Connect a Tr12 x 3 lead screw to its bearings and gear. The screw is threaded to its very end. Loads are 3,000 N push and pull, and 4 N m. There is no clutch: a stall gives up to 15 kN and 20 N m until the fuse or the motor's protector opens, and must not part the journal.

Zero is the front face of a fixed wall, forward positive. The wall is 8.3 mm thick and holds a 10 mm bush. A thrust bearing, 10 x 24 x 4, lies on each side, the front one in a pocket 24.2 mm wide, which also limits the journal. The gear is 8 mm wide, with a hexagon bore 8.16 mm across flats. Its front face belongs at −12.5, which leaves 0.2 mm of end play. An M8 nut, 6.8 mm high, clamps it with 10 N m. A ball bearing of 6 mm bore sits from −34 to −28. The screw's end lies at 6.5, and the travelling nut needs a stop face at 20.5. A collar on that nut reaches 5 mm behind the nut's rear face and passes over the journal there, with a hexagon hollow 20.2 mm across flats.

Greased; 50,000 a year.

The diameters fall both ways from a flange, so the piece is turned from bar in two chuckings. The weakest section that carries the clamping force is the 6.4 mm relief behind the hexagon. The nut's 10 N m clamps with about 6 kN, or 190 MPa there. A stall pulls with up to 15 kN, or 470 MPa, which calls for 42CrMo4, quenched and tempered. The preload is twice the working pull, so the gear stays on its shoulder; only a stall can lift it.

A flange of 23 mm rests on the front bearing. An undercut behind it lets the washer lie flat. The neck is 9.95 mm for the bush, and the tail 6.005 mm for a light press in the ball bearing.

The screw threads into a 19 mm head. Its end bears on the socket's floor in push. In pull, 9.5 mm of thread carries the load at about 20 MPa, and a stall at 100 MPa. A 3 mm cross hole takes a spring pin, which sees only torque: 4 N m / 12 mm = 330 N on each side. A stall makes that 1.7 kN, and a heavy-duty pin holds 3.1 kN. The head's front face is the nut's stop.

CAD program (FreeCAD, mm):

```python
"""Screw journal. z runs forward along its axis; the wall's front face, the brief's zero, is at z = 14."""

import math
import FreeCAD as App
import Part
from FreeCAD import Vector

WEB_FRONT = 14
WHEEL_BACK, WHEEL_FRONT = -6.5, 1.5  # the gear's back and front faces
THRUST_H = 4
FLANGE_Z = WEB_FRONT + THRUST_H
REAR_BEARING, REAR_BEARING_Z = (6, 19, 6), -20  # 626
JOURNAL_D, TAIL_D, UNDERCUT_D, UNDERCUT_W = 9.95, 6.005, 9.5, 0.6  # the tail is a light press fit in the 626; the undercut lets the thrust washer lie flat
FLANGE_D, HEAD_D, HEAD_END = 23, 19, 34.5
SOCKET_Z, SOCKET_RELIEF_D, SOCKET_RELIEF_W = 20.5, 12.25, 4.5
CROSS_PIN_Z = 24
CROSS_PIN_D = 3
GEAR_AF = 8.1
GEAR_CORNER = 0.8
GEAR_SEAT_BACK = -4.5
LOCK_THREAD = 8
LOCK_RELIEF_D = 6.4
TAIL_Z = REAR_BEARING_Z + REAR_BEARING[2]
SCREW_D = 12
LEAD = 3
FLANK_ANGLE = 15
FLANK_PLAY = 0.15
GROOVE_START = 1.05
NUT_CORE, NUT_ROOT = 9.2, 12.2  # the standard's root is 12.5, but the shop's tap of 12 cuts no deeper


def lean(height, degrees):
    return height * math.tan(math.radians(degrees))


def half_section(points):
    """Half of a round section about the z axis, as corners (r, z)."""
    corners = [Vector(r, 0, z) for r, z in points]
    return Part.Face(Part.makePolygon(corners + corners[:1]))


def gear_hexagon(z, height):
    corner_r = GEAR_AF / 2 / math.cos(math.radians(30))
    corners = [Vector(corner_r * math.cos(math.radians(60 * k)), corner_r * math.sin(math.radians(60 * k)), z) for k in range(6)]
    hexagon = Part.Face(Part.makePolygon(corners + corners[:1])).extrude(Vector(0, 0, height))
    upright = [e for e in hexagon.Edges if e.BoundBox.ZLength > height / 2]
    return hexagon.makeFillet(GEAR_CORNER, upright)


def thread_groove(root, mouth, turns, play=0.0):
    """The Tr12 x 3 groove, between the radii of its root and its mouth."""
    pitch_r = (SCREW_D - LEAD / 2) / 2
    narrow, wide = ((LEAD / 2 + play) / 2 + side * lean(abs(r - pitch_r), FLANK_ANGLE) for r, side in ((root, -1), (mouth, 1)))
    section = half_section([(root, -narrow), (mouth, -wide), (mouth, wide), (root, narrow)])
    helix = Part.Wire(Part.makeLongHelix(LEAD, turns * LEAD, pitch_r, 0))
    return helix.makePipeShell([section.OuterWire], True, True)


# The lead screw is longer than the lathe takes, so its journal is a piece of its own, into which it is screwed home and pinned
head, flange, neck, undercut = HEAD_D / 2, FLANGE_D / 2, JOURNAL_D / 2, UNDERCUT_D / 2
tail, lock, relief, core, chamber = TAIL_D / 2, LOCK_THREAD / 2, LOCK_RELIEF_D / 2, NUT_CORE / 2, SOCKET_RELIEF_D / 2
groove = thread_groove(NUT_ROOT / 2, core - 0.3, math.ceil((HEAD_END - SOCKET_Z) / LEAD), FLANK_PLAY)
profile = half_section([(0, REAR_BEARING_Z), (tail - 0.4, REAR_BEARING_Z), (tail, REAR_BEARING_Z + 0.4), (tail, TAIL_Z), (lock - 0.5, TAIL_Z), (lock, TAIL_Z + 0.5),
                        (lock, WHEEL_BACK), (relief, WHEEL_BACK), (relief, GEAR_SEAT_BACK), (neck - 0.9, GEAR_SEAT_BACK), (neck, GEAR_SEAT_BACK + 0.9),
                        (neck, FLANGE_Z - UNDERCUT_W), (undercut, FLANGE_Z - UNDERCUT_W), (undercut, FLANGE_Z), (flange, FLANGE_Z), (flange, SOCKET_Z), (head, SOCKET_Z),
                        (head, HEAD_END - 0.5), (head - 0.5, HEAD_END), (core, HEAD_END), (core, SOCKET_Z + SOCKET_RELIEF_W),
                        (chamber, SOCKET_Z + SOCKET_RELIEF_W), (chamber, SOCKET_Z), (0, SOCKET_Z)])
profile.rotate(Vector(0, 0, 0), Vector(0, 0, 1), 180)
journal = profile.revolve(Vector(0, 0, 0), Vector(0, 0, 1), 360)

seat_length = WHEEL_FRONT - GEAR_SEAT_BACK
around_seat = Part.makeCylinder(JOURNAL_D, seat_length, Vector(0, 0, GEAR_SEAT_BACK))
journal = journal.cut(around_seat.cut(gear_hexagon(GEAR_SEAT_BACK, seat_length)))

journal = journal.cut(groove.translated(Vector(0, 0, SOCKET_Z + GROOVE_START + LEAD / 2)))

journal = journal.cut(Part.makeCylinder(CROSS_PIN_D / 2, FLANGE_D, Vector(0, -flange, CROSS_PIN_Z), Vector(0, 1, 0)))

result = journal
Part.show(result)
```
